What this part does: it drives the output wheel of a servo and carries the wheel that drives it. Heights are from its lower end.

- Turns on a fixed hardened pin, 1.5 mm across.
- Drives a brass wheel of 42 teeth, module 0.4, unshifted, 11.1 mm away, at heights 0.2 to 3.8. It turns 42 times for 13 turns of that wheel.
- Carries a brass wheel with a 4.7 mm bore, 1.9 mm thick, whose underside is at 4.5.
- Its lower end stands on another gear that turns on the same pin. A fixed thrust face, 4 mm across, lies above at 6.5; it needs 0.2 mm of end play.
- Load: 199 N at the teeth and 0.55 N·m between pinion and wheel at stall, for seconds; a third of that lasting. About 200 rpm, greased.
- Backlash comes from this part, as the wheel has none.
- Quantity: 50,000 a year.

The ratio gives 13 teeth. At 11.1 mm centres they take a shift of +0.25, enough to avoid undercut. They are thinned by 0.04 mm for backlash. The root circle is 4.4 mm across, so 1.4 mm of steel is left round the bore.

Few teeth share 199 N, each in contact more often than the wheel's, so the pinion is case-hardened steel. It is turned from bar, reamed to 1.53 mm for a greased fit on the pin, and hobbed along its whole length.

The upper 1.8 mm is turned down to 4.75 mm. That cuts the teeth to stubs, which bite into the brass wheel's bore with 0.05 mm of press and carry 0.55 N·m. The shoulder at 4.5 mm sets the wheel's height. The pinion is 6.3 mm long, which leaves the 0.2 mm of end play and sinks its top 0.1 mm below the wheel's face.

The model, in CadQuery:

```python
"""Gear 3 pinion."""

import math
import cadquery as cq

PRESSURE_ANGLE = 20
PINION_3 = (0.4, 13, 0.25, 0.04)


def tip_r(gear):
    return gear[0] * (gear[1] / 2 + 1 + gear[2])


def root_r(gear):
    return tip_r(gear) - 2.25 * gear[0]


PIN_BORE = 1.53
PRESS = 0.05  # a pinion's spigot over its wheel's bore
BREAK = 0.1  # edge break on the small gears
PINION_3_Z = 29.8  # height in the servo of its lower end, which is z = 0 here; WHEEL_3_Z is a height in the servo too
WHEEL_3_Z = 34.3
WHEEL_3_T = 1.9
WHEEL_3_BORE = 4.7
TRAIN_TOP = WHEEL_3_Z + WHEEL_3_T
PINION_3_SUNK, PINION_3_MOUTH = 0.1, 0.2


def turned(points):
    """A solid of revolution about Z through (radius, z) points."""
    return cq.Workplane("XZ").polyline(points).close().revolve(360, (0, 0), (0, 1))


def polar(r, angle):
    return r * math.cos(angle), r * math.sin(angle)


def tooth_gaps(gear):
    """The outline round a set of involute teeth, of which one points along +X."""
    module, teeth, shift, thinning = gear
    alpha, pitch_r, step = math.radians(PRESSURE_ANGLE), module * teeth / 2, 2 * math.pi / teeth
    base_r, root, rim = pitch_r * math.cos(alpha), root_r(gear), tip_r(gear) + 0.01
    at_pitch = (module * (math.pi / 2 + 2 * shift * math.tan(alpha)) - thinning) / (2 * pitch_r)
    foot = root + 0.2 * module
    flank = []
    for r in (foot + (rim - foot) * k / 4 for k in range(5)):
        roll = math.acos(min(base_r / r, 1))
        flank.append((r, at_pitch + math.tan(alpha) - alpha - math.tan(roll) + roll))
    outline = cq.Workplane("XY").circle(rim + 1).moveTo(*polar(foot, -flank[0][1]))
    for k in range(teeth):
        rising, falling = ([polar(r, k * step + side * half) for r, half in flank] for side in (-1, 1))
        outline = (
            outline.spline(rising[1:], includeCurrent=True)
            .lineTo(*falling[-1])
            .spline(falling[-2::-1], includeCurrent=True)
            .threePointArc(polar(root, (k + 0.5) * step), polar(foot, (k + 1) * step - flank[0][1]))
        )
    return outline.close()


def bore_profile(d, height, top=BREAK, bottom=BREAK):
    """A through bore with chamfered mouths, from its top down."""
    r = d / 2
    return [(r + top, height), (r, height - top), (r, bottom), (r + bottom, 0)]


def pinion_3_profile():
    r, s = tip_r(PINION_3), (WHEEL_3_BORE + PRESS) / 2
    shoulder, top = WHEEL_3_Z - PINION_3_Z, TRAIN_TOP - PINION_3_SUNK - PINION_3_Z
    return [(r - BREAK, 0), (r, BREAK), (r, shoulder), (s, shoulder), (s, top - BREAK), (s - BREAK, top), *bore_profile(PIN_BORE, top, top=PINION_3_MOUTH)]


result = turned(pinion_3_profile()).cut(tooth_gaps(PINION_3).extrude(TRAIN_TOP - PINION_3_Z))
```
